Design the mount that holds a distance encoder in line with a wheel axle, outdoors, on the flat face of a fork arm. Measured from that face, a 10 mm axle stub stands out 24 mm; the encoder has a 36 mm pilot 12 mm long and a 10 mm shaft that reaches 30 mm beyond its flange, and a flexible coupling 25 mm across and 30 mm long joins the shafts, with clamp screws 5 mm from each end. The arm has three M4 threads on a 68 mm circle round a bearing of 40 mm outside diameter, whose outer ring the mount must also keep in; 12 a year are needed.

One bore can do three jobs here, so I turn the sleeve from 6061 bar with a 36 mm bore right through. It centres the encoder's pilot, clears the coupling, and leaves a face that covers the outer 2 mm of the bearing's ring.

- **Length:** 62 mm is the 24 mm stub, an 8 mm gap and the 30 mm shaft. The coupling lies from 14 to 44 mm and stays clear of the pilot, which starts at 50.
- **Flange:** 80 mm across and 9 mm thick, for the three M4 screws.
- **Body:** 52 mm outside, so the wall is 8 mm. An M5 set screw 6 mm from the end has thread enough to hold the pilot.
- **Access:** two 8 mm holes at 19 and 39 mm let a key reach the coupling's screws with everything in place. A clamp screw passes beside the shaft, about 9 mm off the axis in a coupling of this size, so the axle is turned until the screw meets a key held at a slant of 24°: from the middle of the wall, 22 mm out, 22 × sin 24° is 9 mm. The slant takes 3.6 mm of the hole's width and a 2.5 mm key 3.2 mm, together 6.8 of the 8 mm.

The part in build123d (millimetres):

```python
"""Odometer sleeve."""

import math
from build123d import *

CLEAR = {3: 3.4, 4: 4.5, 5: 5.5, 6: 6.6, 8: 9.0}  # ISO 273 medium
LEAD_IN = 0.5
CAP_D, CAP_T, CAP_PCD = 80, 9, 68
ODOMETER_PILOT = 36
SLEEVE_D, SLEEVE_L = 52, 62
X = Vector(1, 0, 0)
Y = Vector(0, 1, 0)
HUNG = (Align.CENTER, Align.CENTER, Align.MAX)


def facing(point, way):
    """A place at the point whose z axis looks that way."""
    return Location(Plane(point, x_dir=Y * way.X if abs(way.X) > 0.9 else X, z_dir=way))


def outline(*corners):
    """A closed outline through corners (u, v) or (u, v, radius)."""
    with BuildSketch() as face:
        Polygon(*[c[:2] for c in corners], align=None)
        for u, v, radius in (c for c in corners if len(c) == 3):
            fillet(face.vertices().sort_by_distance((u, v, 0))[0], radius)
    return face.sketch


def turned(*corners):
    """The solid that a half section of (radius, z) corners sweeps about z."""
    with BuildPart() as body:
        with BuildSketch(Plane.XZ):
            add(outline(*corners))
        revolve(axis=Axis.Z)
    return body.part


def drilled(diameter, depth, places):
    with Locations(*places):
        Cylinder(diameter / 2, depth, align=HUNG, mode=Mode.SUBTRACT)


def circle_of(diameter, count, start):
    return [(diameter / 2 * math.cos(a), diameter / 2 * math.sin(a)) for a in (math.radians(start + 360 * k / count) for k in range(count))]


CAP_SCREWS = circle_of(CAP_PCD, 3, 90)

bore = ODOMETER_PILOT / 2
with BuildPart() as sleeve:
    add(turned((bore, 0), (CAP_D / 2, 0), (CAP_D / 2, CAP_T), (SLEEVE_D / 2, CAP_T), (SLEEVE_D / 2, SLEEVE_L), (bore + LEAD_IN, SLEEVE_L), (bore, SLEEVE_L - LEAD_IN)))
    drilled(CLEAR[4], CAP_T, [(x, y, CAP_T) for x, y in CAP_SCREWS])
    drilled(5, 10, [facing((0, SLEEVE_D / 2, SLEEVE_L - 6), Y)])
    drilled(8, 10, [facing((0, -SLEEVE_D / 2, z), -Y) for z in (19, 39)])  # a key reaches the coupling here

result = sleeve.part
```
